Design the first gear of a servo train. It sits on the motor's shaft and drives a wheel at a 4:1 reduction.

Heights are from the motor's front face. The shaft is 2 mm, knurled to 2.02 mm, and ends at 3.9 mm. The motor's boss, 5.5 mm across, rises to 1 mm. The wheel has 48 teeth, module 0.3, 20 degrees, profile shift -0.45, and runs on an axis 9.0 mm away with its face from 2.7 to 3.7 mm. A fixed hollow surrounds the shaft: keep within 2.7 mm radius and below 4.2 mm.

The motor turns at up to 14,000 rpm both ways and stalls with 9.5 mN m. The teeth are greased. We build 100,000 servos a year, one of these in each.

The ratio gives 48 / 4 = 12 teeth, and the 9.0 mm centre distance agrees: 0.3 x 60 / 2.

Twelve teeth at 20 degrees would be undercut as standard. A shift of +0.35 is more than the 0.30 needed to avoid that, and it raises the root to 3.06 mm. This leaves about 0.5 mm of wall round the 2 mm bore.

The tooth force is small, 9.5 / 1.8 = 5.3 N, so free-cutting C360 brass is strong enough. It turns, reams and hobs quickly from bar.

The pinion is 2.4 mm long although the wheel's face is only 1 mm. The extra length gives the press fit on the knurl more grip, and the wheel stays in full mesh if either part sits a little high or low. It starts 0.5 mm above the motor's boss and ends flush with the shaft. It is a plain toothed cylinder, so the hob runs through from end to end.

CAD program (CadQuery, mm):

```python
"""Motor pinion. Its lower end is on z = 0, which is 1.5 mm above the motor's front face."""

import math
import cadquery as cq

PINION_LASH = 0.01
FAST = (20, 0.35)

# module, teeth, angle, shift, backlash
MOTOR_PINION = (0.3, 12, *FAST, PINION_LASH)
MOTOR_PINION_Z = 23, 25.4  # from the servo's bottom face; the motor's front face is at 21.5
MOTOR_SHAFT = 2


def height(span):
    return round(span[1] - span[0], 3)


def tip_d(module, teeth, shift):
    return module * (teeth + 2 * shift + 2)


def root_d(module, teeth, shift):
    return module * (teeth + 2 * shift - 2.5)


def polar(r, angle):
    return r * math.cos(angle), r * math.sin(angle)


def toothed(module, teeth, angle, shift, backlash):
    """The outline of a gear with one tooth on +x."""
    angle, pitch = math.radians(angle), module * teeth / 2
    base = pitch * math.cos(angle)
    root, tip = root_d(module, teeth, shift) / 2, tip_d(module, teeth, shift) / 2
    thickness = module * (math.pi / 2 + 2 * shift * math.tan(angle)) - backlash

    def flank(r, side, turn):
        roll = math.acos(min(base / r, 1))
        half = thickness / 2 / pitch + math.tan(angle) - angle - math.tan(roll) + roll
        return polar(r, turn + side * half)

    foot, step = root + module / 4, 2 * math.pi / teeth
    radii = [foot + (tip - foot) * k / 4 for k in range(5)]
    outline = cq.Workplane("XY").moveTo(*flank(foot, -1, 0))
    for k in range(teeth):
        turn = k * step
        outline = (
            outline
            .spline([flank(r, -1, turn) for r in radii[1:]], includeCurrent=True)
            .threePointArc(polar(tip, turn), flank(tip, 1, turn))
            .spline([flank(r, 1, turn) for r in radii[-2::-1]], includeCurrent=True)
            .threePointArc(polar(root, turn + step / 2), flank(foot, -1, turn + step))
        )
    return outline.close()


result = (
    toothed(*MOTOR_PINION)
    .extrude(height(MOTOR_PINION_Z))
    .faces(">Z")
    .workplane(origin=(0, 0, 0))
    .hole(MOTOR_SHAFT)
)
```
